A drone lands on two splayed legs, whose brackets are clamped between a pair of cross frames in the fuselage. This is the front frame of the pair. x from the centre line, z up, in mm.

- Bracket bolts: M5 at x ±20 and ±56, z 311.
- In a 3 g landing this frame takes about 1.2 kN upward at each outer bolt and 1.0 kN downward at each inner one.
- The fuselage shell is about 220 wide inside, its keel near z 272, with a joint strip 24 wide and 1.5 thick along it.
- A battery tray passes over the frame with its underside at z 322. The packs and their padding fill everything above it between x -81 and 81, and they lift out upward.
- A side rail, 4 thick and 14 wide, runs along each wall at z 421. Where it crosses the frame, its inner edge has a notch 5 deep, so that the two half-lap.
- 60 a year, inside a vented fuselage.

The bolts decide the material. On a 5 mm bolt, 1.2 kN gives 80 MPa of bearing stress in a 3 mm plate. That is comfortable for 6061-T6, which yields at about 275 MPa. Plywood twice as thick would see 40 MPa, which leaves it little in hand for repeated hard landings.

The packs force a U shape. A deep beam below z 322 joins the four bolt holes, and a horn rises at each side to z 429, 8 mm above the middle of the side rail. The horns keep the shell's walls in shape next to the packs, and a notch in each locks onto the rail. The opening between them is 162 mm wide.

The bolt holes are 5.5 mm. A window of 70 x 18 mm lightens the beam below the inner bolts, and a notch clears the keel strip.

It is flat, so a laser cuts it in one pass; deburring finishes it.

The part in CadQuery (millimetres):

```python
"""Front leg frame."""

import math
import cadquery as cq

GLUE = 0.1
SHELL = 1.5
PLY = 4  # plywood: ribs, rails and trays
CLEAR = {2.2: 2.5, 2.9: 3.2, 3: 3.4, 4: 4.5, 5: 5.5}  # clearance holes
HULL_NOSE, HULL_POINT, HULL_DRAFT = -532, 1500, 3
HULL_ROWS = [
    (-532, 0, 364, 364, 364, 2.0, 2.0),
    (-495, 55, 311, 415, 367, 2.0, 2.0),
    (-385, 93, 282, 471, 390, 2.2, 2.3),
    (-200, 117, 268, 511, 434, 2.3, 2.7),
    (0, 124, 266, 527, 472, 2.4, 2.9),
    (160, 122, 268, 529, 478, 2.4, 2.9),
    (330, 111, 280, 509, 459, 2.4, 2.7),
    (580, 79, 311, 467, 412, 2.3, 2.4),
    (800, 59, 336, 450, 398, 2.2, 2.2),
    (1020, 49, 352, 451, 402, 2.2, 2.2),
    (1240, 42, 368, 451, 409, 2.5, 2.5)]
NOSE_FRAME, LEG_FRAME = -371, -216  # stations of the frames
SILL_RAIL = ((NOSE_FRAME, 411), (24, 445))
RAIL_WIDE, RAIL_LAP = 14, 5
STRIP_WIDE, STRIP_THICK, STRIP_BOND = 24, 1.5, 0.15  # laps the shells' seam from inside
LEG_WIDE, LEG_FRAME_THICK = 35, 3
SOCKET_BOLTS, SOCKET_BOLT_Z = (20, 56), 311
LEG_Y = LEG_FRAME - LEG_FRAME_THICK / 2 - LEG_WIDE / 2
FRONT_LEG_FRAME = 2 * LEG_Y - LEG_FRAME  # the two leg frames are bonded in with the sockets bolted between them
TRAY_Z = 322
PACK_WIDE, PACK_GAP, PACK_PAD = 77, 0.1, 4  # foam pads all round take packs up to 187 x 79
BAY = PACK_WIDE + PACK_GAP + PACK_PAD  # half the width of the battery bay


def hull_turn(y):
    """The run along a hull, in a measure that keeps its ends round."""
    return math.acos(1 - 2 * (y - HULL_NOSE) / (HULL_POINT - HULL_NOSE))


def hull_row(y):
    """Half width, bottom, top, widest line and fullness at y, on cubic splines through the rows."""
    knots = [hull_turn(row[0]) for row in HULL_ROWS]
    turn = hull_turn(y)
    k = min(sum(knot <= turn for knot in knots), len(knots) - 1) - 1
    step = knots[k + 1] - knots[k]
    t, row = (turn - knots[k]) / step, []
    for v in list(zip(*HULL_ROWS))[1:]:
        bend = [0.0] * len(v)
        for i in 20 * list(range(1, len(v) - 1)):
            a, b = knots[i] - knots[i - 1], knots[i + 1] - knots[i]
            bend[i] = (6 * ((v[i + 1] - v[i]) / b - (v[i] - v[i - 1]) / a) - a * bend[i - 1] - b * bend[i + 1]) / (2 * (a + b))
        row.append(v[k] * (1 - t) + v[k + 1] * t - step ** 2 * t * (1 - t) * ((2 - t) * bend[k] + (1 + t) * bend[k + 1]) / 6)
    return row


def hull_quarter(y, up, count=8):
    """Points (x, z) and normals of a section, evenly from the keel or crown to the widest line. It leans in by the draft."""
    half, bottom, top, mid, above, below = hull_row(y)
    high, power = (top - mid, above) if up > 0 else (mid - bottom, below)
    fine = []
    for k in range(401):
        s, c = math.sin(k * math.pi / 800), abs(math.cos(k * math.pi / 800))
        r = (s ** power + c ** power) ** (-1 / power)
        fine.append((half * r * s, mid + up * r * c * (high - math.tan(math.radians(HULL_DRAFT)) * half * r * s)))
    run, points = [0], []
    for a, b in zip(fine, fine[1:]):
        run.append(run[-1] + math.dist(a, b))
    for k in range(count + 1):
        along = run[-1] * k / count
        i = min(sum(r <= along for r in run), 400) - 1
        (x0, z0), (x1, z1), step = fine[i], fine[i + 1], run[i + 1] - run[i]
        t = (along - run[i]) / step
        normal = (1, 0) if k == count else (up * (z0 - z1) / step, up * (x1 - x0) / step)
        points.append((x0 + t * (x1 - x0), z0 + t * (z1 - z0), *normal))
    return points


def hull_edge(y, up, inset=0.0, thick=0.0):
    """A quarter of the section at y, drawn on y = 0, inset square to the skin; with thick, one that a plate so thick fits in."""
    points, normals = [], []
    for (x, z, nx, nz), (xa, za, *_) in zip(hull_quarter(y, up), hull_quarter(y - 0.05, up)):
        slope = ((x - xa) * nx + (z - za) * nz) / 0.05
        step = inset * math.hypot(1, slope) + abs(slope) * thick / 2
        points.append(cq.Vector(x - nx * step, 0, z - nz * step) if points else cq.Vector(0, 0, z - step / nz))
        normals.append(cq.Vector(up * nz, 0, -up * nx))
    pace = sum((b - a).Length for a, b in zip(points, points[1:])) / (len(points) - 1)
    return cq.Edge.makeSpline(points, tangents=[normals[0] * pace, normals[-1] * pace], parameters=list(range(len(points))), scale=False)


def hull_wire(y, inset=0.0, thick=0.0):
    upper, lower = (hull_edge(y, up, inset, thick) for up in (1, -1))
    return cq.Wire.assembleEdges([upper, lower, lower.mirror("YZ"), upper.mirror("YZ")])


def flank(y, z, inset=0.0):
    """How far out the fuselage's skin, or a face so far inside it, lies at y and z."""
    points = []
    for up in (1, -1):
        for (x, high, nx, nz), (xa, za, *_) in zip(hull_quarter(y, up, 100), hull_quarter(y - 0.05, up, 100)):
            step = inset * math.hypot(1, ((x - xa) * nx + (high - za) * nz) / 0.05)
            points.append((high - nz * step, x - nx * step))
    points.sort()
    k = min(max(sum(point[0] < z for point in points), 1), len(points) - 1)
    (z0, x0), (z1, x1) = points[k - 1], points[k]
    return max(x0 + (x1 - x0) * (z - z0) / (z1 - z0), 0)


def rail_slope(rail):
    (y0, z0), (y1, z1) = rail
    return math.atan2(z1 - z0, y1 - y0)


def rail_at(rail, y):
    """x of the rail's outer edge, and z of its middle."""
    y0, z0 = rail[0]
    z = z0 + (y - y0) * math.tan(rail_slope(rail))
    return min(flank(y, z + up, SHELL + GLUE / 2) for up in (-PLY / 2, PLY / 2)), z


def hull_plate(y, inset, depth):
    """The section at y as a plate on y = 0, reaching so deep each way."""
    wire = hull_wire(y, inset, LEG_FRAME_THICK)
    return cq.Workplane("XZ").newObject([wire]).toPending().extrude(depth, both=True)


y = FRONT_LEG_FRAME
thick = LEG_FRAME_THICK

# A bulkhead on y = 0, notched for the keel strip
outline = hull_plate(y, SHELL + GLUE / 2, thick / 2)
under_strip = hull_plate(y, SHELL + STRIP_BOND + STRIP_THICK + GLUE, 2 * thick)
notch = cq.Workplane("XY").box(STRIP_WIDE + 1, 2 * thick, 200).translate((0, 0, 300)).cut(under_strip)

window = cq.Workplane("XY").box(70, 2 * thick, 18).edges("|Y").fillet(0.4 * 18).translate((0, 0, 290))

# In line with the leg sockets' bolts
bolt_holes = (
    cq.Workplane("XZ")
    .pushPoints([(s * x, SOCKET_BOLT_Z) for x in SOCKET_BOLTS for s in (1, -1)])
    .circle(CLEAR[5] / 2)
    .extrude(thick, both=True)
)

# Slots for the sill rails
(rail_x, rail_z), slope = rail_at(SILL_RAIL, y), rail_slope(SILL_RAIL)
high = PLY / math.cos(slope) + thick * abs(math.tan(slope))
slots = (
    cq.Workplane("XZ")
    .pushPoints([(rail_x + RAIL_LAP, rail_z), (-rail_x - RAIL_LAP, rail_z)])
    .rect(2 * RAIL_WIDE + 2 * GLUE, high + 2 * GLUE)
    .extrude(thick, both=True)
)

# The battery bay, open to the top
top = rail_z + 8
half = [(BAY - 3, TRAY_Z), (BAY, TRAY_Z + 3), (BAY, top - 6), (BAY + 6, top), (200, top), (200, 600)]
bay = (
    cq.Workplane("XZ")
    .polyline(half + [(-x, z) for x, z in reversed(half)])
    .close()
    .extrude(thick, both=True)
)

result = outline.cut(notch).cut(window).cut(bolt_holes).cut(slots).cut(bay)
```
